Two tall louvres in the side walls let cooling air into a generator housing. I need their slats: 22 in each louvre, 1,760 a year. They must let air in, keep rain out, also when wind drives it, and hide the inside from a level view.

The louvre's frame is aluminium, with two upright cheeks 350 mm apart. The slats fit between the cheeks and are joined to them, one above the other at a pitch of 107 mm. From front to back there are 97 mm between the frame's front sheet and a bird screen.

Gusts press with 0.5 kN/m². The end louvres of the same housing need another 2,000 slats a year, 2,674 mm long and at the same pitch; one shape for both would be welcome.

With 3,760 slats a year in two lengths, one extruded section pays for its die, and each slat is then only a saw cut. It is aluminium 6063-T6, so it can be welded to the aluminium frame. This one is 350 mm long.

The section is a Z, 2 mm thick, 87 mm deep and 120 mm high:

- A slope of 45° rises inward, so rain runs back out.
- A 20 mm lip hangs down at the front, where water drips off clear of the slope.
- A 15 mm upstand at the back ends in a hook that points 6 mm forward. It stops rain that the wind drives up the slope.

At a pitch of 107 mm, neighbouring slats overlap by 13 mm in height, which blocks the level view. A gust puts only 500 × 0.35 × 0.12 = 21 N on a slat, so it needs no support between the cheeks.

The part in OpenSCAD (millimetres):

```openscad
// Side blade.

$fn = 96;

BLADE_T = 2;
BLADE_R = 0.8;
BLADE_RUN = 85;
BLADE_LIPS = [20, 15];
BLADE_HOOK = 6;  // stops the rain that is blown up the blade
SIDE_BLADE_L = 350;

// A polygon with all its corners rounded.
module blended(outline, r) {
    offset(r = r) offset(delta = -r)
        offset(r = -r) offset(delta = r)
            polygon(outline);
}

// The extruded Z: a drip lip, a slope of 45 degrees and a hooked upstand.
module blade_section() {
    front = BLADE_LIPS[0];
    back = BLADE_LIPS[1];
    t = BLADE_T;
    run = BLADE_RUN;
    knee = front + run;
    top = front + run + back;
    mitre = t * tan(45 / 2);
    hook = [[run + t, top], [run - BLADE_HOOK, top], [run - BLADE_HOOK, top - t], [run, top - t]];
    blended(concat(
        [[0, 0], [t, 0], [t, front - mitre], [run + t, knee - mitre]],
        hook,
        [[run, knee], [0, front]]
    ), BLADE_R);
}

module blade(length) {
    rotate([90, 0, 0])
        linear_extrude(height = length, center = true)
            blade_section();
}

blade(SIDE_BLADE_L);
```
